The base joins a drip oiler's glass reservoir to the sight housing below it. Its datum is the shoulder that rests on the housing; heights are positive upward.

- Housing: 24 mm mouth with an M21×1 female thread. The base must press a 19.05 × 12.7 mm gasket at −6.1 mm.
- Reservoir: glass 50.8 mm outside, on a gasket of 41.3 mm bore, 1.5 mm thick, squeezed to 1.2 mm.
- Stem, on the axis: an 11 mm shoulder at +4.8 mm, and below it a foot 10.5 mm long, M8×0.75 but plain for the first 2 mm. A 5.5 mm nozzle follows. The stem pulls upward with 1,000 N.
- Vent tube: 3.175 mm outside, upright, 7.59 mm from the axis. Gas from the sight chamber must reach it.
- No oil may leak past stem or tube.
- Outside diameter up to 60 mm; 1,500 a year.

A wide dish with a small spigot would waste most of a solid bar, so the base is cast in brass, then turned, drilled and polished.

The floor is 4.8 mm thick at the middle, and a shallow cone underneath thins it to 2.8 mm at the rim. The rim is turned to 53.4 mm outside and 51.6 mm inside, which leaves 0.4 mm round the glass.

The M21×1 spigot is 6.1 mm long, so its end meets the gasket when the shoulder is home. A relief lets the thread run right up.

The stem has about 7 mm of thread to carry its pull. Above it, a socket 8.3 mm across and 3 mm deep leaves a 0.15 mm gap for solder, which makes the joint tight. The tube is soldered into a 3.3 mm hole, 4 mm deep.

A hollow cone round the nozzle gives a sloping face for the 1.6 mm duct, drilled square to it, which meets the bottom of the tube's hole.

The part in FreeCAD (millimetres):

```python
"""Base."""

import FreeCAD as App
import Part
from FreeCAD import Vector
from math import cos, radians, sin, tan

POINT = tan(radians(31))  # rise of a 118 degree drill point for each mm of radius
RELIEF_W = 1.5  # thread reliefs
SIGHT_H = 15.9
SIGHT_GASKET_T = 2
SQUEEZE = 0.2
SIGHT_GASKET_FITTED = SIGHT_GASKET_T * (1 - SQUEEZE)  # set by the base's shoulder
MOUTH_D = 24
HOUSING_H = 42.5
SPIGOT_D, SPIGOT_PITCH, SPIGOT_RELIEF_D = 21, 1, 19.6
POCKET_Z = 17.3
RIM_D, RIM_BORE, RECESS, RIM_BEVEL = 53.4, 51.6, 3.4, 0.3
BASE_CONE, FLOOR_H = 2, 4.8
SPIGOT_L = HOUSING_H - POCKET_Z - SIGHT_H - 2 * SIGHT_GASKET_FITTED
HOOD_D, HOOD_SLOPE = 12.5, 20  # hollow cone round the nozzle
VENT_D = 3.175
VENT_ANGLE = 190
VENT_SEAT_D = 3.3
VENT_SEAT_L = 4
DUCT_D, DUCT_R, DUCT_L = 1.6, 5.4, 7  # square to the hood, from the sight chamber to the vent tube
DUCT_Z = (HOOD_D / 2 - DUCT_R) * tan(radians(HOOD_SLOPE)) - SPIGOT_L
STEM_HEAD_D = 12
FOOT_D = 8
SOCKET_D, SOCKET_L = 8.3, 3  # solder gap in the base, round the foot
VENT_R = (STEM_HEAD_D + VENT_D) / 2
HOOD_Z = (HOOD_D - FOOT_D) / 2 * tan(radians(HOOD_SLOPE)) - SPIGOT_L  # where the base's thread for the stem ends


def polar(r, angle):
    return r * cos(radians(angle)), r * sin(radians(angle))


def thread_end(d, pitch, z, way):
    """The chamfered start of a male thread whose end face is at z and looks along way."""
    return [(d / 2 - 0.7 * pitch, z), (d / 2, z - way * 0.7 * pitch)]


def turned(*corners):
    """A solid turned about Z from a half section in XZ through (r, z) corners."""
    points = [Vector(r, 0, z) for r, z in corners]
    section = Part.Face(Part.makePolygon(points + points[:1]))
    return section.revolve(Vector(0, 0, 0), Vector(0, 0, 1), 360)


def drilled(d, depth):
    """What a twist drill takes, along +z from the face it enters."""
    return turned((0, -1), (d / 2, -1), (d / 2, depth), (0, depth + d / 2 * POINT))


BASE_UNDERSIDE = [(MOUTH_D / 2, 0), (RIM_D / 2 - RIM_BEVEL, BASE_CONE), (RIM_D / 2, BASE_CONE + RIM_BEVEL)]

top = FLOOR_H + RECESS
base = turned(
    (HOOD_D / 2, -SPIGOT_L), *thread_end(SPIGOT_D, SPIGOT_PITCH, -SPIGOT_L, -1), (SPIGOT_D / 2, -RELIEF_W),
    (SPIGOT_RELIEF_D / 2, -RELIEF_W), (SPIGOT_RELIEF_D / 2, 0), *BASE_UNDERSIDE,
    (RIM_D / 2, top - RIM_BEVEL), (RIM_D / 2 - RIM_BEVEL, top), (RIM_BORE / 2, top), (RIM_BORE / 2, FLOOR_H),
    (SOCKET_D / 2, FLOOR_H), (SOCKET_D / 2, FLOOR_H - SOCKET_L), (FOOT_D / 2, FLOOR_H - SOCKET_L), (FOOT_D / 2, HOOD_Z))

seat = App.Placement(Vector(*polar(VENT_R, VENT_ANGLE), FLOOR_H), App.Rotation(Vector(1, 0, 0), 180))
duct = (
    App.Placement(Vector(0, 0, 0), App.Rotation(Vector(0, 0, 1), VENT_ANGLE))
    * App.Placement(Vector(DUCT_R, 0, DUCT_Z), App.Rotation(Vector(0, 1, 0), HOOD_SLOPE))
)
for place, d, depth in ((seat, VENT_SEAT_D, VENT_SEAT_L), (duct, DUCT_D, DUCT_L)):
    drill = drilled(d, depth)
    drill.Placement = place
    base = base.cut(drill)

result = base
Part.show(result)
```
